When the mower drives into its dock, a sprung pin presses on this contact with 5 N and passes 2 A at 21 V. The contact carries that current to an M4 stud, which goes through the wall of the sealed electronics room. It is always outdoors, wet and among grass sap.

Origin: the centre of a screw boss (2.4 mm pilot) in the tub's floor, x toward the rear, z up from the floor.
- The floor's front edge, and the guard that drops from it, lie about 12 mm ahead of the boss.
- The dock's pin comes from the front, 23 mm below the floor. The guard ends 49 mm below the floor.
- The room's wall stands upright 37 mm behind the boss. The stud's axis is 20 mm above the floor. The stud is pressed into the contact, which must lie flat on the wall there: it squeezes an O-ring, 10 mm across, that sits in the wall round the stud and keeps the room dry.
- Two ribs, 16.4 mm apart, flank the boss.

Each mower has two, so 40,000 a year.

The current has to get from the front of the guard to a wall 49 mm behind it, with two corners on the way. One bent strip does that without a joint that could corrode. At 40,000 a year a progressive die pierces, bends and parts it from brass strip. Brass conducts and bends well, and nickel plating protects the face that the pin rubs.

The strip is 16 mm wide, so the ribs keep it from turning on its single screw. In front it hangs 36 mm down, 1 to 2 mm ahead of the guard. With 5 N at 23 mm, a 1 mm strip sees 43 MPa and gives way by less than 0.5 mm; a harder knock lays it against the guard. At the rear it rises 28 mm, with a 4 mm hole for the stud at 20. Both bends have a 1 mm inside radius, equal to the thickness.

The model, in FreeCAD:

```python
"""Charging contact. A plate for the dock's sprung pin, and a riser for the stud. The screw hole is the origin."""

from math import sqrt

import FreeCAD as App
import Part
from FreeCAD import Vector

SMALL_CLEAR = 3.4
FLOOR_TOP = 73
CONTACT_X = -325.5
CONTACT_W = 16
CONTACT_T = 1
CONTACT_REACH = 13
CONTACT_BEND = 1
CONTACT_H = 36
STUD_X = -288.5
STUD_Z = 93


def point(x, z):
    return Vector(x, -CONTACT_W / 2, z)


def line(*points):
    return Part.makePolygon([point(*p) for p in points]).Edges


def bend(start, centre, radius, side, end):
    """A quarter bend about centre. Side is the direction of its middle, as signs in x and z."""
    k = radius / sqrt(2)
    middle = (centre[0] + side[0] * k, centre[1] + side[1] * k)
    return [Part.Arc(point(*start), point(*middle), point(*end)).toShape()]


x, back, r, t, stud = -CONTACT_REACH, STUD_X - CONTACT_X, CONTACT_BEND, CONTACT_T, STUD_Z - FLOOR_TOP
riser_bend = (back - t - r, t + r)
plate_bend = (x + r, -r)

edges = line((x + r, t), (back - t - r, t))
edges += bend((back - t - r, t), riser_bend, r, (1, -1), (back - t, t + r))
edges += line((back - t, t + r), (back - t, stud + CONTACT_W / 2), (back, stud + CONTACT_W / 2), (back, t + r))
edges += bend((back, t + r), riser_bend, r + t, (1, -1), (back - t - r, 0))
edges += line((back - t - r, 0), (x + r, 0))
edges += bend((x + r, 0), plate_bend, r, (-1, 1), (x, -r))
edges += line((x, -r), (x, -CONTACT_H), (x - t, -CONTACT_H), (x - t, -r))
edges += bend((x - t, -r), plate_bend, r + t, (-1, 1), (x + r, t))

contact = Part.Face(Part.Wire(edges)).extrude(Vector(0, CONTACT_W, 0))
contact = contact.cut(Part.makeCylinder(SMALL_CLEAR / 2, 3, Vector(0, 0, -1)))
contact = contact.cut(Part.makeCylinder(2, 3, Vector(back - 2, 0, stud), Vector(1, 0, 0)))

result = contact
Part.show(result)
```
